This piece plugs the top of a solenoid valve's pressure tube, attracts the plunger and holds the coil on.

Take heights from the tube's top rim, up positive. The tube is 316L, 8.0 mm bore and 9.6 mm outside. Inside it, the plunger's end is 7.5 mm across and stands at -4.9 mm with the valve shut. We want a 0.9 mm air gap there. The joint to the tube is permanent and gastight.

The coil slides over everything with a 9.8 mm hole, and its top face is at +5.9 mm. A wave washer below pushes it up with 30 N. A thin 5/16-32 nut, 3.4 mm high, keeps it on, tightened to 2 N m. Its clamp force must not pull on the tube or squeeze the coil. The gas is air at 69 bar, 104 bar at proof, which pushes the plug out with up to 520 N. Yearly need: 3,000.

It must carry flux and stand in the gas, so I use 430, a magnetic stainless steel, turned from bar.

The plunger's end is at -4.9 mm, and a 0.9 mm gap puts the pole face at -4.0 mm. That makes the spigot 4 mm long. At 7.96 mm diameter it leaves 0.02 mm all round for nickel braze. The lap, less its 0.3 mm chamfer, is 92 mm², so the gas's 520 N and the wave washer's 30 N give about 6 MPa of shear.

Above the rim the body matches the tube at 9.6 mm and ends in a shoulder at +5.9 mm, level with the coil's top. The nut tightens against this shoulder, so its clamp load stays within the pole.

Above the shoulder a 6.8 mm neck, 1.2 mm long, gives the thread a clean end. At 2 N m the nut pulls about 1.3 kN, or 35 MPa in the neck. The 5/16-32 thread ends 3.8 mm above the shoulder, just past the nut.

The part in build123d (millimetres):

```python
"""Pole, drawn upward from its face to the plunger: z = 0 lies 4 mm below the tube's top rim.

Names that end in _Z are heights in the whole valve, from the underside of its block.
"""

from build123d import *

STUD = 7.94
EDGE = 0.3
POCKET_Z = 22
JET_Z = 22.5
AIR_GAP = 0.9  # so wide that the force of the plunger's return springs grows faster than the magnet's pull
JET_HEAD_H = 1.2
LIP_H = 0.5
PLUNGER_L = 16
GLAND_H = 1.15
FOOT_H = 5.85
STEM_D = 9.6
SPIGOT_D, SPIGOT_L, RELIEF_D, RELIEF_L = 7.96, 4, 6.8, 1.2
POLE_L = 13.7
LIP_Z = JET_Z + JET_HEAD_H + LIP_H
STEM_Z, POLE_Z = POCKET_Z + GLAND_H, LIP_Z + PLUNGER_L + AIR_GAP
SHELL_H = 22
COIL_Z = STEM_Z + FOOT_H
POLE_SHOULDER = COIL_Z + SHELL_H - POLE_Z  # the nut seats here, so the tube bears only the wave washer's 30 N


def section(*points):
    """Half section of a round piece, from (diameter, z) points."""
    with BuildSketch(Plane.XZ) as s:
        Polygon(*[(d / 2, z) for d, z in points], align=None)
    return s.sketch.faces()


thread, lead = POLE_SHOULDER + RELIEF_L, (STUD - RELIEF_D) / 2
with BuildPart() as p:
    revolve(section((0, 0), (SPIGOT_D - 2 * EDGE, 0), (SPIGOT_D, EDGE), (SPIGOT_D, SPIGOT_L), (STEM_D, SPIGOT_L),
                    (STEM_D, POLE_SHOULDER), (RELIEF_D, POLE_SHOULDER), (RELIEF_D, thread), (STUD, thread),
                    (STUD, POLE_L - lead), (RELIEF_D, POLE_L), (0, POLE_L)), Axis.Z)

result = p.part
```
